Lid for the belt guard of a linear module. A technician removes it to look at the belt. Positions are from the middle of the guard's open end.
- Guard: end face 116 x 45 mm, with an 8 mm square relief at each corner. The guard's own screws lie in these reliefs and must stay reachable with the lid on.
- Opening to close: 96 x 40 mm, and 41.6 mm high round the large pulley.
- Threads: four M3, at ±53 mm across and ±8 mm up, for countersunk screws.
- A pulley's hub turns 1.3 mm inside the end face, so nothing may project inward.
- The lid is the module's outermost face: no proud screw heads and no sharp rim.
- Handling loads only; dry rooms; 600 a year.

The lid is a flat plate with nothing on its inner side, so the hub keeps its 1.3 mm.

Countersunk heads set the thickness. A countersink from 6.8 mm down to the 3.4 mm hole is 1.7 mm deep; in a 3 mm plate that leaves 1.3 mm of straight hole under the head. The screws end flush with the outer face.

The outline repeats the guard's end, corner reliefs included, so a key still reaches the guard's screws. The outer rim has a 1 mm bevel, which takes away the sharp edge that hands would meet.

It is milled from 6061-T6 sheet, taped down flat, because clamps would stand in the way of the rim. Outline, bevel and countersinks are all cut from the outer side in that one hold. Anodising protects the face that gets handled.

CAD program (build123d, mm):

```python
"""Belt cover. x runs along the module's rail; the middle of the guard's open end is at x = 0, y = -28, z = 23, and the lid's outer face at x = -3."""

from build123d import *

AXIS_Z = 23  # height of the guard's middle
SIDES = (-1, 1)
CLEAR = {2.5: 2.9, 3: 3.4, 4: 4.5, 5: 5.5}  # ISO 273 medium
CASE_Y = (-86, 30)
CASE_H = 45
CASE_R = 3
CASE_MID = sum(CASE_Y) / 2
CASE_W = CASE_Y[1] - CASE_Y[0]
CASE_ROOM = (96, 40)
RELIEF = 8
RELIEF_ROUND = 1.4
COVER_T = 3
COVER_C = 1
COVER_M = 3
COVER_SINK_D = 6.8
COVER_HOLES = [(CASE_MID + s * (CASE_W + CASE_ROOM[0]) / 4, AXIS_Z + t * 8) for s in SIDES for t in SIDES]
MAX = (Align.CENTER, Align.CENTER, Align.MAX)


def facing(way, points):
    """Places on a face that looks that way."""
    return Locations(*[Plane(origin=p, z_dir=way) for p in points])


def end_face(x, way, holes):
    """Places (y, z) on a face across the rail."""
    return facing((way, 0, 0), [(x, y, z) for y, z in holes])


def hole(d, depth, lead_in=0):
    Cylinder(d / 2, depth, align=MAX, mode=Mode.SUBTRACT)
    if lead_in:
        Cone(d / 2, d / 2 + lead_in, lead_in, align=MAX, mode=Mode.SUBTRACT)


def case_outline(relieved):
    """The belt housing seen along the rail, with or without the reliefs for its screws."""
    with BuildSketch() as outline:
        with Locations((CASE_MID, AXIS_Z)):
            if relieved:
                Rectangle(CASE_W, CASE_H)
                with GridLocations(CASE_W, CASE_H, 2, 2):
                    RectangleRounded(2 * RELIEF, 2 * RELIEF, RELIEF / 2, mode=Mode.SUBTRACT)
            else:
                RectangleRounded(CASE_W, CASE_H, CASE_R)
        if relieved:
            fillet([v for v in outline.vertices() if abs(v.X - CASE_MID) > CASE_W / 2 - 0.1 or abs(v.Y - AXIS_Z) > CASE_H / 2 - 0.1], RELIEF_ROUND)
    return outline.sketch


with BuildPart() as cover:
    extrude(Plane.YZ * case_outline(True), amount=-COVER_T)
    chamfer(cover.faces().sort_by(Axis.X)[0].edges(), COVER_C)
    with end_face(-COVER_T, -1, COVER_HOLES):
        hole(CLEAR[COVER_M], COVER_T, (COVER_SINK_D - CLEAR[COVER_M]) / 2)

result = cover.part
```
